Each corner of a camera dolly has a levelling jack on an arm that slides into a rectangular socket along the axle beam. Drawn outward, the arm must pass the steering pivot's boss at the beam's end. With the socket directly on the beam it can't, so please design the piece between them.

Distances count from the beam's mid-plane. The beam is a steel box, 38.1 deep and 69.9 mm high. The boss is 50.8 mm round and centred on that plane. The steel socket is 25.4 deep, 44.5 high and 115 mm long, its underside level with the beam's. The arm is 18.5 mm thick, central in the socket. Its jack boss, 46 mm round over its rim, sits 10.9 mm further out than the arm's middle.

One jack may carry 1.1 kN, 105 mm outward of the socket's middle. Forty a year, outdoors at times.

The jack boss's rim decides the thickness. With a packer t thick, its inner edge lies 19.05 + t + 12.7 + 10.9 − 23 = 19.65 + t from the mid-plane, and it must pass a boss that reaches 25.4 mm. So t must exceed 5.75 mm. Flat bar of 6.35 mm gives 0.6 mm of clearance, and paint and weld distortion have to stay within it.

Beam and socket are both steel, so I weld the packer between them and use S235. It is sawn to 115 mm, the socket's full length, because the jack's 1.1 kN × 0.105 m = 115 N m tries to twist the socket round on the beam's face.

At 31.75 mm it is lower than the socket. That leaves a 6.35 mm ledge above and below for the fillet welds. It needs no holes, and is powder coated with the axle.

The part in OpenSCAD (millimetres):

```openscad
// Socket packer. Sets the jack socket off the beam, so that its arm draws out past the kingpin.
//
// Its origin is its own middle, 22.2 mm out from the beam's mid-plane; x runs through its thickness, y up and z along the beam.

$fn = 96;

SOCKET_L = 115;
PACKER_T = 6.35;
PACKER_H = 31.75;

cube([PACKER_T, PACKER_H, SOCKET_L], center = true);
```
